The yoke is the fork at a robot's shoulder in which the upper arm hinges. In mm: x toward the chest, y back, z up; the shaft's axis is x.

- Shaft, pressed in: hexagon head 24 across flats, x 45–53, a corner 16° from +y toward +z; journal 20 from x 53. End on a bearing's inner ring (20–23.8) at x 65, inside a 32.7 hole in a wall that starts at x 60.
- Arm: hinge along y at x 0, z −12; its bosses end at y −16.8 and 46.5.
- 6800 bearings (19 × 5), fitted from outside: on the hinge at y −23.2 to −18.2 and 47.9 to 52.9; for a link at x 21.1, z 5.7, in the front row.
- Cover: M3 screws along y at x 26.5, z 26.3, both sides. Its ribs, x 10–46, lie 0.15 above the cheeks' top edges and keep it from turning; these edges follow the lines through (x, z) −9.3, −0.9; 28.5, 36.3; and 49, 22.
- 6 mm driver paths from the front at (x, z) 5.1, 4.1 and 1.4, 13.4.
- Four servo leads tied at the rear.
- Load: 100 N down at x −25; 3.1 N m about x. 100 a year.

Two cheeks joined by a plate at the shaft is the direct shape for this fork. I print it in PETG lying on its front cheek, so both cheeks lie along the layers, the way the load bends them.

Each cheek is 8 mm thick: 1.8 mm of sink, the 5 mm bearing and a 1.2 mm lip for it to press against. The cheek's 14.5 mm radius leaves 5 mm round the hinge seats. Seats and shaft bore are pressed into as printed: they are drawn 0.08 mm under the bearings and the shaft, which leaves a reamer nothing to take. Both hinge seats are circles in the layers of one print; 0.1 mm off line over the 71 mm between them tilts the axis by 0.08°, which ball bearings take. A straight 10 mm rod through both bearings checks each fork: it must turn freely.

The plate is 9.5 mm thick and holds the shaft's hexagon, which carries the torque. A round nose continues to x 65 and narrows to 23.5 mm, so it meets the bearing's inner ring only. The flange behind it stops 2 mm short of the wall. Small gussets stiffen the inner corners, a pocket lightens the plate, and a saddle on the rear cheek takes the cable tie.

The part in CadQuery (millimetres):

```python
"""Yoke. The fork of the lift joint, on the end of the swing shaft; under the dome"""

import math
import cadquery as cq

ARM_Y = 1.7  # upper-arm twist axis behind the swing axis
LIFT_DROP = 12  # lift axis below the swing axis
ELBOW_BEND = 18.5
RANGES = {  # the arm's joints, in degrees
    "swing": [-15, 90],
    "lift": [-22, 68],  # the hinge in this fork; the driver holes are placed for its lower end
    "twist": [-3, 87],
    "elbow": [-ELBOW_BEND, 105 - ELBOW_BEND],
    "wrist": [-30, 80],
}
M3_INSERT_HOLE = 4
SMALL_D = 19
SMALL_WIDTH = 5
LARGE_BORE = 20
LARGE_WIDTH = 12
SLIM_WIDTH = 7
SEAT_GRIP = 0.08  # a printed seat is this much under the bearing or shaft that is pressed into it
LEAD_IN = 0.4
SERVO_LENGTH = 40
SERVO_NOSE = 10
SERVO_MID = SERVO_NOSE - SERVO_LENGTH / 2
EAR_HOLES = [(SERVO_MID + a * 49.5 / 2, b * 5) for a in (-1, 1) for b in (-1, 1)]  # standard servo: 49.5 x 10
HORN_TOP = 17.7
DRIVER_HOLE = 6  # lets a straight driver reach the two inner ear screws, at one end of the joint's range
SINK, LIP, LIP_BORE = 1.8, 1.2, 17  # a seat, from the cap's side: sink, bearing, lip
SEAT_BOTTOM = SINK + SMALL_WIDTH
WALL = SEAT_BOTTOM + LIP  # cranks, cheeks and plates that hold a 6800
GAP = 1.5  # between such a wall and what turns beside it
LINK_THICK = 5.5
LINK = 30
LIFT_LEVER = 27.5
LIFT_LEVER_ANGLE = 140
LINK_Z = HORN_TOP + WALL + GAP  # above the servo's ears
FRAME_Z = LINK_Z + LINK_THICK + GAP  # the face that carries the link's other end
HOLLOW_WALL = 3.3
BRACKET_X0 = 60
SHAFT_HEAD_FLATS = 24
SHAFT_HEAD = 8
SLEEVE_PIN_ANGLE = 166
KNUCKLE_X0, KNUCKLE_X1, KNUCKLE_GAP = -18, 44.3, 0.7
HINGE_GROUND = 37
HINGE_EARS = KNUCKLE_X0 - KNUCKLE_GAP + FRAME_Z
HINGE_SERVO = (HINGE_EARS, LINK * math.cos(math.radians(HINGE_GROUND)), LINK * math.sin(math.radians(HINGE_GROUND)))
FORK_X0, FORK_X1 = KNUCKLE_X0 - KNUCKLE_GAP - WALL, KNUCKLE_X1 + KNUCKLE_GAP + WALL
CHEEK_R = 14.5
YOKE_X0, YOKE_X1, YOKE_TOP, FLANGE_D, YOKE_NOSE_D = 45, 54.5, 22, 40, 23.5
YOKE_POCKET = ((19, 38), (-3, 18))  # y, z
DOME_SCREW = (26.5, 26.3)
CHEEK_RIDGE = [(-9.3, -0.9), (DOME_SCREW[0] + 2, DOME_SCREW[1] + 10), (YOKE_X0 + 4, YOKE_TOP)]  # x, z: the top of the yoke's cheeks
SADDLE_LENGTH, SADDLE_WIDTH, SADDLE_HEIGHT, SADDLE_SLOT = 8, 5, 3.6, (3.5, 2)


def polar(radius, degrees, centre=(0, 0)):
    return (centre[0] + radius * math.cos(math.radians(degrees)), centre[1] + radius * math.sin(math.radians(degrees)))


def at(origin, z_dir, x_dir=None):
    return cq.Location(cq.Plane(origin, x_dir, z_dir))


def outline(*corners):
    """A sketch through corners (u, v) or (u, v, radius)."""
    points = [c[:2] for c in corners]
    sketch = cq.Sketch().polygon(points + points[:1])
    for corner in corners:
        if len(corner) > 2:
            nearest = cq.selectors.NearestToPointSelector((*corner[:2], 0))
            sketch = sketch.vertices(nearest).fillet(corner[2]).reset()
    return sketch


def stadium(r0, r1, to):
    """The sketch that joins a circle at the origin to one at the point "to"."""
    way = math.degrees(math.atan2(to[1], to[0]))
    side = math.degrees(math.acos((r0 - r1) / math.hypot(*to)))
    return (
        cq.Sketch()
        .arc(polar(r0, way + side), polar(r0, way + 180), polar(r0, way - side))
        .segment(polar(r0, way - side), polar(r1, way - side, to))
        .arc(polar(r1, way - side, to), polar(r1, way, to), polar(r1, way + side, to))
        .segment(polar(r1, way + side, to), polar(r0, way + side))
        .assemble()
    )


def turned(*points):
    """The solid of the profile (radius, z) about z."""
    return cq.Workplane("XZ").placeSketch(outline(*points)).revolve(360, (0, 0, 0), (0, 1, 0)).val()


def insert_hole(depth):
    r = M3_INSERT_HOLE / 2
    return turned((0, 0), (r + 0.3, 0), (r, -0.3), (r, -depth), (0, -depth))


def small_seat():
    """For a 6800 that goes in from +z, down to the lip."""
    r, lip = (SMALL_D - SEAT_GRIP) / 2, LIP_BORE / 2
    return turned((0, 0), (r + LEAD_IN, 0), (r, -LEAD_IN), (r, -SEAT_BOTTOM), (lip, -SEAT_BOTTOM), (lip, -WALL), (0, -WALL))


def pocket(u, v, radius=2):
    return outline((u[0], v[0], radius), (u[1], v[0], radius), (u[1], v[1], radius), (u[0], v[1], radius))


def saddle(plane, foot=1):
    slot = cq.Workplane(plane).box(SADDLE_SLOT[1], 2 * SADDLE_WIDTH, SADDLE_SLOT[0], centered=(False, True, True))
    return (
        cq.Workplane(plane)
        .moveTo(-foot, 0)
        .box(foot + SADDLE_HEIGHT, SADDLE_WIDTH, SADDLE_LENGTH, centered=(False, True, True))
        .cut(slot)
    )


SWING_AXIS = at((0, 0, 0), (1, 0, 0), (0, 1, 0))
HINGE_PLACE = at(HINGE_SERVO, (-1, 0, 0), (0, 1, 0))
FORK_SEATS = [at((FORK_X0, 0, 0), (-1, 0, 0)), at((FORK_X1, 0, 0), (1, 0, 0))]
UPPER_ARM = cq.Location((0, ARM_Y, -LIFT_DROP), (0, 0, 1), 90)
SHAFT_TURN = SLEEVE_PIN_ANGLE + 30  # a corner of the shaft's hexagon, from +y toward +z; the opposite one is at 16 degrees
SLIM_SINK = LARGE_WIDTH - SLIM_WIDTH
YOKE_NOSE = BRACKET_X0 + SLIM_SINK  # it lies on the 6804's inner ring
DOME_INSERTS = [at((DOME_SCREW[0], ARM_Y + y, DOME_SCREW[1]), (0, side, 0)) for y, side in ((FORK_X0, -1), (FORK_X1, 1))]
LIFT_PIN_SEAT = at((FORK_X0, *polar(LIFT_LEVER, LIFT_LEVER_ANGLE)), (-1, 0, 0))
YOKE_SADDLE = cq.Plane((22, ARM_Y + FORK_X1, -3), (0, 1, 0), (2, 0, -1))
YOKE_SEATS = [UPPER_ARM * seat for seat in FORK_SEATS + [LIFT_PIN_SEAT]]

y0, y1, nose = ARM_Y + FORK_X0, ARM_Y + FORK_X1, YOKE_NOSE
low, (high, peak, corner) = polar(CHEEK_R, -62, (0, -LIFT_DROP)), CHEEK_RIDGE
cheek = (
    cq.Workplane("XZ")
    .placeSketch(outline(low, (corner[0], 0), corner, (*peak, 7), high))
    .extrude(WALL)
    .union(cq.Workplane("XZ", origin=(0, 0, -LIFT_DROP)).circle(CHEEK_R).extrude(WALL))
    .faces(">Y").edges().fillet(2)
    .faces("<Y").edges().fillet(2)
)

plate = outline((y0, 2), (-12, -20, 8), (14, -20, 8), (y1, 2), (y1, YOKE_TOP), (30, YOKE_TOP, 2), (30, 33, 3), (7, 33, 3), (3, YOKE_TOP, 2), (y0, YOKE_TOP))
trim = (
    cq.Workplane("XY", origin=(0, 0, -40))
    .polyline([(YOKE_X0 - 1, y0 + 0.5), (YOKE_X1 + 1, y0 + 0.5), (YOKE_X1 + 1, y1 - 9), (YOKE_X0 + 2, y1 - 0.5), (YOKE_X0 - 1, y1 - 0.5)])
    .close()
    .extrude(80)
)
base = (
    cq.Workplane("YZ", origin=(YOKE_X0, 0, 0))
    .placeSketch(plate)
    .extrude(YOKE_X1 - YOKE_X0)
    .faces(">X").edges().fillet(2)
    .intersect(trim)
)
flange = turned((0, YOKE_X0 + 1), (FLANGE_D / 2 - 1, YOKE_X0 + 1), (FLANGE_D / 2 - 1, BRACKET_X0 - 2, 1.5),
                (YOKE_NOSE_D / 2 + 3, BRACKET_X0 - 2), (YOKE_NOSE_D / 2 + 3, nose - 3), (YOKE_NOSE_D / 2, nose), (0, nose))

yoke = (
    base
    .union(cheek.translate((0, y0 + WALL, 0)))
    .union(cheek.translate((0, y1, 0)))
    .union(flange.moved(SWING_AXIS))
)
for y, inward in ((y0 + WALL, 1), (y1 - WALL, -1)):
    gusset = (
        cq.Workplane("XY", origin=(0, 0, 3))
        .polyline([(YOKE_X0 + 1, y - inward), (YOKE_X0 - 6, y - inward), (YOKE_X0 + 1, y + 6 * inward)])
        .close()
        .extrude(YOKE_TOP - 3)
    )
    yoke = yoke.union(gusset)

# the shaft is pressed in warm, by its journal and its head
r, floor = (LARGE_BORE - SEAT_GRIP) / 2, YOKE_X0 + SHAFT_HEAD
journal = turned((0, floor), (r + LEAD_IN, floor), (r, floor + LEAD_IN), (r, nose), (0, nose))
head = cq.Workplane("YZ", origin=(YOKE_X0, 0, 0)).transformed(rotate=(0, 0, SHAFT_TURN))
yoke = (
    yoke
    .cut(journal.moved(SWING_AXIS))
    .cut(head.polygon(6, 2 * (SHAFT_HEAD_FLATS - SEAT_GRIP) / math.sqrt(3)).extrude(SHAFT_HEAD))
    .cut(head.polygon(6, 2 * (SHAFT_HEAD_FLATS + 2 * LEAD_IN) / math.sqrt(3)).extrude(2 * LEAD_IN, taper=45))
    .cut(cq.Workplane("YZ", origin=(YOKE_X0, 0, 0)).placeSketch(pocket(*YOKE_POCKET)).extrude(YOKE_X1 - HOLLOW_WALL - YOKE_X0))
)

for seat in YOKE_SEATS:
    yoke = yoke.cut(small_seat().moved(seat))

servo = UPPER_ARM * cq.Location((0, 0, 0), (1, 0, 0), RANGES["lift"][0]) * HINGE_PLACE
driver_hole = cq.Workplane("XY", origin=(0, 0, FRAME_Z - 1)).circle(DRIVER_HOLE / 2).extrude(WALL + 12).val()
for x, y in EAR_HOLES:
    if x < 0:
        yoke = yoke.cut(driver_hole.moved(servo * cq.Location((x, y, 0))))

# a window in the rear cheek
yoke = yoke.cut(cq.Workplane("XZ", origin=(16, y1, 10)).placeSketch(stadium(6.5, 7.5, (14, 1))).extrude(WALL))

for place in DOME_INSERTS:
    yoke = yoke.cut(insert_hole(WALL + 1).moved(place))

yoke = yoke.union(saddle(YOKE_SADDLE))

result = yoke
```
